- Closes the front of a busway switch box, 215 wide and 474 high, and gives access to its fuses. It must open at least 90°.
- Datum: centre of the box's front edge; y toward the handle side, z up, depth back from that edge (mm).
- Hinges: three tabs of the box, 25 wide and 1.5 thick, at z 0 and ±163. They are curled after the door is hung, to a 10.5 bore about an axis at y -110, depth 14.5.
- Guide ribs on the hinge side stand out to y -108.7. Like the box's wall there, they end at depth 1.
- Spring latch at y 103, z -43.5: neck 9 wide, head 18 wide. The head is pushed toward the hinges to release.
- A keeper plate sits on the inside at y 87 to 104, z 163 to 185.
- An interlock lever at y 104, z 116 must be pressed back to depth 0.
- Pull when locked: 150 N. Indoors, IP20. Yearly need: 3,000.

A flat lid would leave its edge open to fingers and tools, so the door is a pan whose flanges reach 13 mm back over the box. It is laser-cut and bent from 1.5 mm DC01, which takes spot welds for the keeper and needs no die at this volume.

- **Hinge.** Each tab passes through a 26 x 2 mm slot in the flange. The 3.5 mm strip left between slot and rim turns inside the curl: its farthest corner is 5.1 mm from the axis, and the bore's radius is 5.25.
- **Gaps.** 1.5 mm at the top, bottom and hinge side (0.3 mm at the guide ribs), 2.5 mm on the latch side. There the gap narrows to about 2 mm as the flange's rim swings past the box's edge.
- **Latch opening.** A part 21 mm high lets the 18 mm head through. Beside it a part 11 mm high takes the neck and leaves 3.5 mm of door behind each shoulder. IP20 sets the opening's length: with its edge at y 89.5 it would be 12.9 mm clear to the latch's 0.6 mm sheet at y 102.4, and the 12.5 mm test sphere would enter. The edge is therefore at y 90.7, which leaves 11.7 mm. The sphere can also push the latch to the far end of its slot, so that end is at y 103.5 and leaves 12.2 mm; at y 104.5 it would leave 13.2 mm. The head, tilted 5.5° to release, clears the edge by 0.4 mm as the door swings.
- **Inside face.** It rests on the box's edge, which is also where the interlock lever must be pressed.

CAD program (CadQuery, mm):

```python
"""Door. X runs toward the handle side from the brief's y 0.5, Y is the brief's z, and Z runs outward from the inside face."""

import cadquery as cq

SHEET, PLATE = 1.5, 3
WIDTH = 215
HEIGHT = 474
DEPTH = 116.5
DOOR_GAP = 1.5
LATCH_GAP = 2.5
DOOR_FLANGE = 14.5
DOOR_Y = (LATCH_GAP - DOOR_GAP) / 2
SIDE, BOTTOM = WIDTH / 2, DOOR_GAP + SHEET
MIDDLE = BOTTOM + HEIGHT / 2
HINGE_AXIS = (102, -110)
HINGE_R = 6
HINGE_W = 25
HINGE_ZS = [MIDDLE + 163 * i for i in (-1, 0, 1)]
PLATE_SCREWS = [(72, 205), (72, 188)]
LATCH_Y = SIDE - SHEET - PLATE
LATCH_Z = (PLATE_SCREWS[0][1] + PLATE_SCREWS[1][1]) / 2


def block(plane, bends, half, top, length, r):
    """Block from the flanges' rim up to top, its two upper edges along the bends rounded."""
    rim = SHEET - DOOR_FLANGE
    return (
        cq.Workplane(plane)
        .center(0, (top + rim) / 2)
        .rect(2 * half, top - rim)
        .extrude(length, both=True)
        .edges(">Z")
        .edges(bends)
        .fillet(r)
    )


def channel(plane, bends, inside, length):
    """Sheet with a flange bent down along two opposite sides."""
    outer = block(plane, bends, inside + SHEET, SHEET, length, 2 * SHEET)
    return outer.cut(block(plane, bends, inside, 0, length, SHEET))


across, along = SIDE + DOOR_GAP + DOOR_Y, HEIGHT / 2 + DOOR_GAP
door = channel("XZ", "|Y", across, along - SHEET).union(
    channel("YZ", "|X", along, across - SHEET)
)

hinge_slots = (
    cq.Workplane("XY", origin=(-across, 0, HINGE_AXIS[0] + HINGE_R - DEPTH))
    .pushPoints([(0, z - MIDDLE) for z in HINGE_ZS])
    .box(3 * SHEET, HINGE_W + 1, SHEET + 0.5)
)

# the latch's head passes the wide part, but a 12.5 mm sphere can't pass beside the latch
latch_slot = (
    cq.Workplane("XY", origin=(LATCH_Y - DOOR_Y, LATCH_Z - MIDDLE, 0))
    .polyline([
        (-12.3, -10.5), (-2, -10.5), (-2, -5.5), (0.5, -5.5),
        (0.5, 5.5), (-2, 5.5), (-2, 10.5), (-12.3, 10.5),
    ])
    .close()
    .extrude(SHEET)
)

result = door.cut(hinge_slots).cut(latch_slot)
```
